Inside a vacuum gauge's removable head, something must centre two ring magnets and steer the head straight along the sensor tube, so that its pins meet their sockets. The magnets have a 39 mm bore and stand 34 mm high between two steel poles; with zero at the lower pole's inner face, four 2 mm tie rods run the full height on a 36.5 mm circle, and the seated tube is 29.8 mm in diameter except at the bottom, where a ramp falls from 30.3 mm at zero to 29.8 mm at 1.2 mm. The tie rods' clamping force must go through the magnets, the head is pushed on and pulled off by hand in room air at 5 to 60 °C, and the part must not divert the magnets' field; plan for 5,000 a year.

Steel here would short the field between the poles, so the sleeve is aluminium 6063-T6. Its outline is the same along the whole length, which allows it to be sawn from an extrusion and then bored.

The 30 mm bore leaves 0.1 mm round the tube. Over its 30.8 mm of straight length the sleeve can tilt on the tube by about 0.4° at most. Its 0.2 mm of end play between the poles lets the head tilt on the sleeve by about 0.3° more, so the head can tilt by 0.7° at most. At the bottom the bore opens to 31 mm over 3 mm; a straight bore would strike the 30.3 mm ramp before the head was seated.

The body is 33 mm outside, a wall of 1.5 mm. Four pairs of ribs reach out to 38.7 mm and centre the magnets with 0.15 mm to spare all round. Each pair stands 2.3 mm apart and leads a tie rod to its hole. Ribs take less metal than a solid wall out to the magnets.

At 33.8 mm the sleeve is 0.2 mm shorter than the magnets, so it never takes the clamping force. Anodising protects the bore against repeated sliding.

The model, in build123d:

```python
"""Guide sleeve."""

from build123d import *

RIDGE_D = 30.8
KEY_PLAY = 0.2
M2 = 2
ROOT_R = 0.5
TIE_CIRCLE = 36.5
POLE_BORE = 30
MAGNET_BORE = 39
MAGNET_T = 17
MOUTH_D, MOUTH_L = RIDGE_D + KEY_PLAY, 3  # clears the tube's ramp; the 30.8 mm ridge that it falls from sits in the lower pole
GUIDE_D, GUIDE_L, GUIDE_RIB, GUIDE_PLAY = 33, 2 * MAGNET_T - 0.2, 1.4, 0.15
UP = (Align.CENTER, Align.CENTER, Align.MIN)


def guide_section():
    """Four pairs of ribs centre the magnets and lead the tie rods to their holes."""
    channel = M2 + 2 * GUIDE_PLAY
    with BuildSketch() as section:
        with PolarLocations(TIE_CIRCLE / 2, 4, 45), GridLocations(0, channel + GUIDE_RIB, 1, 2):
            Rectangle(MAGNET_BORE - GUIDE_D, GUIDE_RIB)
        Circle(GUIDE_D / 2)
        Circle(MAGNET_BORE / 2 - GUIDE_PLAY, mode=Mode.INTERSECT)
        fillet(section.vertices(), ROOT_R)
    return section.sketch


with BuildPart() as sleeve:
    extrude(guide_section(), amount=GUIDE_L)
    Hole(POLE_BORE / 2)
    Cone(MOUTH_D / 2, POLE_BORE / 2, MOUTH_L, align=UP, mode=Mode.SUBTRACT)

result = sleeve.part
```
